- Seats a stirrer motor on a disposable vessel's lid. It must drop on by hand at any angle, centre itself, and not turn.
- Datum: the lid's top face, heights upwards.
- Lid: a closed dome, 58 mm across at its foot and 40 mm high. At its foot are four pointed keys, 90 degrees apart: parts of 60 degree cones, 13 mm across, centred 28.5 mm from the axis and reaching out to 31 mm.
- Motor: 80 mm across; 25 mm pilot, 3 mm high; four M5 threads, 10 mm deep, 21 mm from the axis. Its shaft reaches 35 mm below its face, and must end at height 69.
- A magnet carrier, 50 mm across, turns on that shaft. Its set screw at height 81.5 needs a key from the side.
- Torque 0.45 N m. Weight and magnets hold the drive down with about 84 N.
- 500 a year.

The shaft's end at 69 mm plus its 35 mm put the motor's face at 104 mm, which is the adapter's length. It is a turned aluminium sleeve, 75 mm across. Socket and motor pilot are bored in one chucking, so the magnets run true to the dome.

The socket is 58.3 mm wide, 0.3 mm over the dome's foot, and clears the carrier by 4 mm. An 8 mm web at the top takes the M5 screws from below and leaves them 8 mm of thread in the motor.

Four keyways would have to be aimed. I cut sixteen cones, 13.5 mm across, so close that they overlap and leave only sharp ridges within the keys' reach. The keys always slide off into a keyway. Their flanks turn 0.45 N m, 15 N at 30 mm, into 9 N of lift, far below the 84 N holding down.

An 8 mm hole in the side admits the set screw's key.

The model, in CadQuery:

```python
"""Motor adapter."""

from math import radians, tan
import cadquery as cq

HEAD_Z = 420
DOME_R = 29
KEY_R = 28.5
KEY_D = 13.5
KEY_ANGLE = 60
KEYWAYS = 16
HUB_Z = 447.5
MAGNET = (15, 8)
ADAPTER_D = 75
MOTOR_Z = 524
WEB_T = 8
MOTOR_SCREWS = 21
CARRIER_GRUB = 31
MAGNET_SEAT = 2
MAGNET_GAP = 9
CARRIER_Z = HUB_Z + 2 * MAGNET[1] + MAGNET_GAP - MAGNET_SEAT


def key_cone(d):
    return (
        cq.Workplane("XZ")
        .polyline([(0, 0), (d / 2, 0), (0, d / 2 / tan(radians(KEY_ANGLE / 2)))])
        .close()
        .revolve(360, (0, 0, 0), (0, 1, 0))
    )


ADAPTER_H, ADAPTER_BORE, PILOT_D = MOTOR_Z - HEAD_Z, 2 * DOME_R + 0.3, 25

adapter = (
    cq.Workplane("XY")
    .circle(ADAPTER_D / 2)
    .extrude(ADAPTER_H)
    .cut(cq.Workplane("XY").circle(ADAPTER_BORE / 2).extrude(ADAPTER_H - WEB_T))
    .faces("<Z")
    .edges()
    .chamfer(1)
    .faces(">Z")
    .workplane(origin=(0, 0, ADAPTER_H))
    .hole(PILOT_D + 0.04)
    .polarArray(MOTOR_SCREWS, 45, 360, 4)
    .hole(5.5)
)

# for the set screw's key
adapter = adapter.cut(
    cq.Workplane("YZ", origin=(0, 0, CARRIER_Z + CARRIER_GRUB - HEAD_Z))
    .circle(8 / 2)
    .extrude(ADAPTER_D)
)

key = key_cone(KEY_D).translate((KEY_R, 0, 0))
for k in range(KEYWAYS):
    adapter = adapter.cut(key.rotate((0, 0, 0), (0, 0, 1), 360 / KEYWAYS * k))

result = adapter
```
